On the back of a shrink tunnel, a long port gives access to the terminals of two heater banks. It needs a cover that a fitter can take off with a screwdriver.

- The port is 563 x 76 mm, in a wall 1.5 mm thick. A hood slides past as close as 3 mm outside, so the cover may not stand out from the wall, and its screws' heads must stay within that gap.
- At each end a lug reaches 15 mm into the port, level with the wall's inner face. It is 20 mm high and has an M4 thread at mid-height, 8 mm from the port's end. There is no other support.
- Live studs end 13.5 mm behind the wall's inner face, within 25 mm of mid-height. A push of 50 N on the cover's middle must not bring it near them, and fingers must be kept out.
- Cooling air rises behind the cover and must escape through it.
- One per machine, 300 a year.

The cover is held only at its ends, 547 mm apart, so stiffness comes first. A flat 1 mm sheet would bend into the terminals. Lips folded 9 mm inward along both long edges raise its second moment of area from 6 to about 490 mm⁴. A 50 N push then bends it by 50 x 547³ / (48 x 210,000 x 490) = 1.7 mm, out of 13.5 mm. The lips run 36 mm above and below mid-height, clear of studs and lugs.

It measures 561 x 74 mm, which leaves 1 mm all round. Lying on the lugs, its 1 mm face stays 0.5 mm inside the wall's outer face. M4 button screws (ISO 7380), with heads 2.2 mm high on 0.5 mm washers, stand 2.2 mm out of the wall and clear the hood. They take a 2.5 mm hexagon screwdriver.

Nine slots of 50 x 2.5 mm lie in a row near the top, where the warm air gathers. They are too narrow for a finger.

DC01 sheet, laser cut with two bends and powder coated, suits 300 a year without press tools. The washers are toothed: they bite through the coat and earth the cover through its screws and lugs, in case a live lead comes loose behind it.

CAD program (FreeCAD, mm):

```python
"""Middle port cover. Origin: the middle of its back, level with the wall's inner face; +y is up, and +z points out of the wall."""

import FreeCAD as App
import Part
from FreeCAD import Vector

Z = Vector(0, 0, 1)
SIDES = (-1, 1)
THIN = 1
CLEAR = {3: 3.4, 4: 4.5, 5: 5.5, 6: 6.6, 8: 9, 12: 13}
VENT_L = 60
PAN_L = 1430
BLOWER_XS = [s * PAN_L / 4 for s in SIDES]
BANK_OFFSET = 222
BANK_XS = [x + s * BANK_OFFSET for x in BLOWER_XS for s in SIDES]
BANK_PLATE = (256, 70)
BANK_PLAY = 3
PORT_LUG = (30, 20)
PORT_L, PORT_H, PORT_SCREW = BANK_PLATE[0] + 2 * BANK_PLAY + PORT_LUG[0], BANK_PLATE[1] + 2 * BANK_PLAY, 8  # the covers' screws, from a port's ends
TUB_PORTS = [(BANK_XS[0], PORT_L), (BANK_XS[3], PORT_L), (0, PORT_L + 2 * BANK_XS[2])]  # middle and length; the inner banks share one


def block(length, half, bottom, top, radius):
    """A block along X, centred on the Z axis, with its two long top edges rounded."""
    box = Part.makeBox(length, 2 * half, top - bottom, Vector(-length / 2, -half, bottom))
    edges = [e for e in box.Edges
             if abs(e.CenterOfMass.z - top) < 1e-6 and abs(abs(e.CenterOfMass.y) - half) < 1e-6]
    return box.makeFillet(radius, edges)


def slot(x, y, length, width, depth):
    """A round-ended slot along X, centred on x and y, from z = 0 up to depth."""
    r = width / 2
    a = length / 2 - r
    wire = Part.Wire([
        Part.LineSegment(Vector(x - a, y - r, 0), Vector(x + a, y - r, 0)).toShape(),
        Part.Arc(Vector(x + a, y - r, 0), Vector(x + a + r, y, 0), Vector(x + a, y + r, 0)).toShape(),
        Part.LineSegment(Vector(x + a, y + r, 0), Vector(x - a, y + r, 0)).toShape(),
        Part.Arc(Vector(x - a, y + r, 0), Vector(x - a - r, y, 0), Vector(x - a, y - r, 0)).toShape(),
    ])
    return Part.Face(wire).extrude(Z * depth)


port = TUB_PORTS[2][1]

half, lip = PORT_H / 2 - 1 - THIN, 9
cover = block(port - 2, half + THIN, -lip, THIN, 2 * THIN)
cover = cover.cut(block(port - 2, half, -lip, 0, THIN))

vents = int(port // VENT_L)
cutters = [slot((k - (vents - 1) / 2) * VENT_L, half - 10, VENT_L - 10, 2.5, THIN) for k in range(vents)]
cutters += [Part.makeCylinder(CLEAR[4] / 2, THIN, Vector(s * (port / 2 - PORT_SCREW), 0, 0)) for s in SIDES]
cover = cover.cut(cutters)

result = cover
Part.show(result)
```
